The floor of a diffusion pump's boiler holds 20 mm of silicone oil in vacuum, and is heated from below. Depths are from its oil side.
- Body tube: rolled stainless, 400 mm bore, 406 mm outside; its foot is 10 mm down. A skirt of 406.3 mm bore closes over the plate's edge.
- On top: two loose cups with rims Ø160 to 164 and Ø270 to 274, each to be kept central within about 1 mm; a jet stack on a flat rim, Ø392 to 396; a Ø20 rod fitting at the centre.
- Below: three flat heaters, 6 kW together, pressed up by nine M10 studs at 75 and 155 mm radius. At the centre sits a thermal switch with an M4 stud, 4.5 mm long.
- Load: one atmosphere from below, with a margin of three.
- Oil boils at about 245 °C.
- Leak-tight; 200 a year.

One atmosphere on a hot, flat 400 mm disc sets the thickness. I use 12 mm stainless 304, cut from plate and turned, with both sides faced flat so that the heaters bear evenly.

The cups stand in grooves 4 mm wide and 2 mm deep, which give them 1 mm of play a side. The inner groove leaves 10 mm at 79 mm radius. With the edge free to tilt, the stress there is 1.24 × 0.1 × (200² − 79²) / 10² = 42 N/mm², about a third of hot yield. The margin is close to three, with nothing to spare, and is to be tested. A 10 mm plate would reach 65 N/mm² and a margin of about two.

The disc enters the tube at Ø398.5, with play for a rolled bore. The tube stands on a Ø406 rim, 2 mm thick. A 1.5 mm bevel on the oil side takes the weld flush.

The switch's hole is blind, 8 mm deep, and leaves 4 mm of sound plate.

The model, in OpenSCAD:

```openscad
// Boiler plate. Its underside is at z = 0, and its oil side at z = 12.
// BODY_Z, FLOOR and PLATE_Z are heights above the skirt's foot.

$fn = 360;

BORE = 400;
WALL = 3;
BODY_D = BORE + 2 * WALL;  // a wall that bears vacuum and welds
BODY_Z = 78;  // the body tube stands on the boiler plate's rim, inside the skirt
SHELL_PLAY = 1.5;
FLOOR = 88;
PLATE_T = 12;
WELD_GROOVE = 1.5;
PLATE_Z = FLOOR - PLATE_T;
SWITCH_THREAD = 6;
SWITCH_DRILL = 8;
SPUN = 2;
SPLASH_R = 135;
CUP_SINK = 2;
CUP_PLAY = 1;
BELL_R = 80;
CUP_GROOVES = [for (r = [BELL_R, SPLASH_R]) [2 * (r - CUP_PLAY), 2 * (r + SPUN + CUP_PLAY)]];
eps = 0.01;

module ring(bore, d, length) {
    linear_extrude(length)
        difference() {
            circle(d = d);
            circle(d = bore);
        }
}

module plate() {
    r = (BORE - SHELL_PLAY) / 2;
    rotate_extrude()
        polygon([
            [0, 0],
            [r, 0],
            [r, PLATE_T - WELD_GROOVE],
            [r - WELD_GROOVE, PLATE_T],
            [0, PLATE_T]
        ]);
}

difference() {
    union() {
        plate();
        cylinder(d = BODY_D, h = BODY_Z - PLATE_Z);
    }
    for (groove = CUP_GROOVES)
        translate([0, 0, PLATE_T - CUP_SINK])
            ring(groove[0], groove[1], CUP_SINK + eps);
    translate([0, 0, -eps])
        cylinder(d = 4, h = SWITCH_THREAD + eps);
    translate([0, 0, -eps])
        cylinder(d = 3.3, h = SWITCH_DRILL + eps);
}
```
